A motor's rear bearing is held in its housing from the inner side, where no tool reaches once the motor is closed. Design the part that clamps it. Datum: the housing's inner hub face, on the shaft axis.

- The hub face is 126 mm across, with an 86 mm bore.
- The bearing's outer ring starts 4 mm inside that bore. An insulating washer, 2 mm thick with a 70 mm hole, lies against it and needs centring.
- M6 screws come from the far side, through four 34 mm long holes on a 100 mm circle, at 45 degrees to the vertical.
- A blind 5.5 mm hole in the hub face, 50 mm above the axis, is free for locating.
- The shaft, 47 mm thick here, must not touch.
- The bearing pushes toward this part with up to 1,100 N.
- Yearly need: 1,000.

Since the screws arrive blind from behind, the threads must be in this part and must be lined up beforehand. It is a ring of S235, laser cut, turned on both sides, then tapped and reamed in a jig.

The plate is 116 mm across and 10 mm thick, which gives the M6 threads 10 mm of length. A hole for a 5 mm dowel, 50 mm above the axis, clocks the ring to the housing, so the screws find their threads.

A nose of 85.8 mm enters the housing's bore. It is 2.2 mm long where 2 mm would reach the washer, so a 0.2 mm gap stays at the hub face and the screws clamp the bearing, not the housing.

A pilot of 69.8 mm centres the washer. It is 1.5 mm long, 0.5 mm short of the bearing, and so doesn't bridge the insulation. The 48 mm bore clears the shaft by 0.5 mm all round.

CAD program (CadQuery, mm):

```python
"""Bearing cap. z = 0 is its free face, 10.2 mm in front of the housing's hub face; z runs toward the bearing, and y is up."""

import cadquery as cq

HOUSING_X = 475
LEAD = 0.8  # chamfer on the plate's rim
DOWEL_D = 5
POT_FRONT = 36
REAR_BEARING_X = 515
SLEEVE_D = 86
SLEEVE_BORE = 70
SLEEVE_T = 2
CAP_D, CAP_T, CAP_GAP, CAP_BORE, CAP_CIRCLE = 116, 10, 0.2, 48, 100
CAP_PILOT, CAP_PIN_AT = 1.5, (0, CAP_CIRCLE / 2)  # the pilot carries the insulating washer, and a dowel clocks the cap to its screws

CAP_NOSE = REAR_BEARING_X - SLEEVE_T - (HOUSING_X + POT_FRONT - CAP_GAP)
CAP_L = CAP_T + CAP_NOSE + CAP_PILOT
CAP_PROFILE = [(CAP_BORE / 2, 0), (CAP_D / 2 - LEAD, 0), (CAP_D / 2, LEAD), (CAP_D / 2, CAP_T), (SLEEVE_D / 2 - 0.1, CAP_T), (SLEEVE_D / 2 - 0.1, CAP_T + CAP_NOSE - 0.5), (SLEEVE_D / 2 - 0.6, CAP_T + CAP_NOSE),
               (SLEEVE_BORE / 2 - 0.1, CAP_T + CAP_NOSE), (SLEEVE_BORE / 2 - 0.1, CAP_L - 0.5), (SLEEVE_BORE / 2 - 0.6, CAP_L), (CAP_BORE / 2, CAP_L)]

cap = (
    cq.Workplane("XZ")
    .polyline(CAP_PROFILE)
    .close()
    .revolve(360, (0, 0, 0), (0, 1, 0))
    .copyWorkplane(cq.Workplane("XY"))
    .polarArray(CAP_CIRCLE / 2, 45, 360, 4)
    .circle(6 / 2)
    .cutBlind(CAP_T)
    .copyWorkplane(cq.Workplane("XY"))
    .pushPoints([CAP_PIN_AT])
    .circle(DOWEL_D / 2)
    .cutBlind(CAP_T)
)

result = cap
```
